This part closes the rear of a small outer-rotor motor in a robot joint and carries the stator, the rotor bearings and the driver board. Heights run forward from the motor housing's rear face.

- Housing: bore 48.6 mm; eight M1.6 threads on 51.8 mm, at 30° and 60° in each quarter.
- Rear cover: 55 mm across, rim at -1.5; its 53 mm register ends at -3. Four M2 screws on 50 mm at 45°.
- Stator: bore 22 mm, from 2.8 to 12.6, with a 3 mm round nose at 22.5°. End turns reach back to 1.1. Peak 0.65 N m, 4 W of heat.
- Bearings 5 x 11 x 4 mm at 3.8 to 7.8 and 8.9 to 12.9. The air gap is only 0.25 mm.
- Shaft parts behind them: 10 mm across.
- Board: front face at -4.1; M2 screws on 35 mm at 20°, 160°, 225° and 315°.
- Leads pass at x -4.5, 0 and 4.5, y 19.5, and at (-17, 0.6).
- 2,000 a year.

A 0.25 mm air gap means that stator and rotor must share one centre, so a single post carries the stator outside and both bearings inside. I turn it from 7075, which also leads the stator's heat into the housing. The post is 21.94 mm for bonding, with a 3.2 mm flute for the stator's nose. Both bearing seats are 10.99 mm, a light press, and a 9.6 mm land between them stops both.

The plate fills the 1.5 mm between cover and housing. A 48.57 mm spigot centres it in the housing, and a 52.97 mm ring centres the cover. The M1.6 countersinks sit so far out that they break the plate's edge, and 6 mm notches in the rear ring bare their heads. Four bosses 2.6 mm high carry the board. A long slot and a 5 mm hole pass the leads. Eight 3 mm holes lighten the post.

The part in CadQuery (millimetres):

```python
"""Motor base. z = 0 is the plate's rear face, at -1.5 in the brief; the Z_ levels count from the rear cover's rear face, at -11.5."""

import cadquery as cq

BODY_D = 55
COVER_H = 10
BASE_T = 1.5
EDGE = 0.4
LEAD_IN = 0.3
SLIP = 0.03
COVER_PCD, COVER_ANGLE = 50, 45
THREAD = {1.6: (0.35, 1.25, 1.8), 2: (0.4, 1.6, 2.2), 2.5: (0.45, 2.05, 2.7), 3: (0.5, 2.5, 3.2)}
MOUTH = 0.1  # chamfer of drilled holes
SINK_D = 3.6
SMALL_OUTER = 9.6
SMALL_D = 11
SMALL_W = 4
SMALL_SEAT = SMALL_D - 0.01
MOTOR_BORE = 48.6
BASE_PCD = 51.8
BASE_ANGLES = [quarter + a for quarter in range(0, 360, 90) for a in (30, 60)]
BASE_RING_D, BASE_RING_H, BASE_NOTCH_W = 53, 1.5, 6
BASE_RING_BORE, BASE_NOTCH_PCD, BASE_SPIGOT_H, SHOULDER_D = 46, 45, 1.2, 24
POST_HOLES, POST_HOLE_D, POST_HOLE_PCD, POST_HOLE_DEPTH = 8, 3, 16.5, 12  # lighten the stator post
STATOR_BORE = 22
STATOR_FLUTE_D = 3.2
STATOR_KEY_ANGLE = 180 / POST_HOLES
BOARD_T = 1.2
BOARD_PCD, BOARD_ANGLES, BOARD_BOSS_D = 35, (20, 160, 225, 315), 4.4
LEAD_PITCH = 4.5
PHASE_SLOT_Y = 20.3
PHASE_SLOT_W = 4
NTC_X = -17
NTC_Y = 0.6
NTC_WAY_D = 5
Z_BOARD = 6.2
Z_BASE = COVER_H
Z_STACK = 14.3
Z_LOWER_BEARING = 15.3
Z_POST = 24.4
BOSS_H = Z_BASE - Z_BOARD - BOARD_T
POST_H = Z_POST - Z_BASE
BASE_OUT = [
    (BASE_RING_D - SLIP, -BASE_RING_H, MOUTH), (BASE_RING_D - SLIP, 0), (BODY_D, 0), (BODY_D, BASE_T),
    (MOTOR_BORE - SLIP, BASE_T), (MOTOR_BORE - SLIP, BASE_T + BASE_SPIGOT_H, LEAD_IN),
    (SHOULDER_D, BASE_T + BASE_SPIGOT_H), (SHOULDER_D, Z_STACK - Z_BASE),
    (STATOR_BORE - 2 * SLIP, Z_STACK - Z_BASE), (STATOR_BORE - 2 * SLIP, POST_H, EDGE)]
BASE_IN = [
    (SMALL_D + 1, -BASE_RING_H), (SMALL_D + 1, Z_LOWER_BEARING - Z_BASE - LEAD_IN),
    (SMALL_SEAT, Z_LOWER_BEARING - Z_BASE - LEAD_IN, LEAD_IN), (SMALL_SEAT, Z_LOWER_BEARING - Z_BASE + SMALL_W),
    (SMALL_OUTER, Z_LOWER_BEARING - Z_BASE + SMALL_W), (SMALL_OUTER, POST_H - SMALL_W),
    (SMALL_SEAT, POST_H - SMALL_W), (SMALL_SEAT, POST_H, LEAD_IN)]


def spaced(count, first=0):
    return [first + 360 * k / count for k in range(count)]


def circle_of(pcd, angles, z=0, flipped=False):
    """Places on a pitch circle, each with its x pointing outward; flipped ones look to the rear."""
    place = cq.Location((pcd / 2, 0, z), (1, 0, 0), 180 if flipped else 0)
    return [cq.Location((0, 0, 0), (0, 0, 1), a) * place for a in angles]


def half_section(outside, inside):
    """The outline that a turned piece is revolved from."""
    corners = outside + inside[::-1]
    points = []
    for i, (d, z, *edge) in enumerate(corners):
        corner = cq.Vector(d / 2, z, 0)
        if edge:
            for other in (corners[i - 1], corners[(i + 1) % len(corners)]):
                along = (cq.Vector(other[0] / 2, other[1], 0) - corner).normalized()
                points.append(corner + along * edge[0])
        else:
            points.append(corner)
    return cq.Workplane("XZ").polyline(points).close()


turned = half_section(BASE_OUT, BASE_IN).revolve(360, (0, 0, 0), (0, 1, 0))
ring_bore = cq.Workplane("XY").circle(BASE_RING_BORE / 2).extrude(-BASE_RING_H)
base = cq.Workplane("XY").add(turned.val()).cut(ring_bore)

# round-ended slots that run from a pitch circle out past the rim
reach = (BODY_D - BASE_NOTCH_PCD) / 2 + BASE_NOTCH_W
notches = (
    cq.Workplane("XY")
    .pushPoints(circle_of(BASE_NOTCH_PCD + reach, BASE_ANGLES))
    .slot2D(reach + BASE_NOTCH_W, BASE_NOTCH_W)
    .extrude(-BASE_RING_H)
)
bosses = (
    cq.Workplane("XY")
    .pushPoints(circle_of(BOARD_PCD, BOARD_ANGLES))
    .circle(BOARD_BOSS_D / 2)
    .extrude(-BOSS_H)
)
base = base.cut(notches).union(bosses)

# room for the end windings
windings = (
    cq.Workplane("XY", origin=(0, 0, BASE_T))
    .circle(BASE_RING_BORE / 2)
    .circle(SHOULDER_D / 2)
    .extrude(BASE_SPIGOT_H)
)
# ways for the phase and thermistor leads
phase_way = (
    cq.Workplane("XY")
    .center(0, PHASE_SLOT_Y)
    .slot2D(2 * LEAD_PITCH + PHASE_SLOT_W, PHASE_SLOT_W)
    .extrude(BASE_T)
)
ntc_way = cq.Workplane("XY").center(NTC_X, NTC_Y).circle(NTC_WAY_D / 2).extrude(BASE_T)
base = base.cut(windings).cut(phase_way).cut(ntc_way)

flute = (
    cq.Workplane("XY", origin=(0, 0, Z_STACK - Z_BASE))
    .pushPoints(circle_of(STATOR_BORE, [STATOR_KEY_ANGLE]))
    .circle(STATOR_FLUTE_D / 2)
    .extrude(POST_H)
)
base = (
    base
    .pushPoints(circle_of(POST_HOLE_PCD, spaced(POST_HOLES), POST_H))
    .hole(POST_HOLE_D, POST_HOLE_DEPTH)
    .cut(flute)
    .pushPoints(circle_of(BASE_PCD, BASE_ANGLES, 0, flipped=True))
    .cskHole(THREAD[1.6][2], SINK_D, 90, BASE_T)
    .pushPoints(circle_of(BOARD_PCD, BOARD_ANGLES, -BOSS_H, flipped=True))
    .cskHole(2, 2 + 2 * MOUTH, 90, BOSS_H + BASE_T)
    .pushPoints(circle_of(COVER_PCD, spaced(4, COVER_ANGLE), -BASE_RING_H, flipped=True))
    .cskHole(2, 2 + 2 * MOUTH, 90, BASE_RING_H + BASE_T + BASE_SPIGOT_H)
)

result = base
```
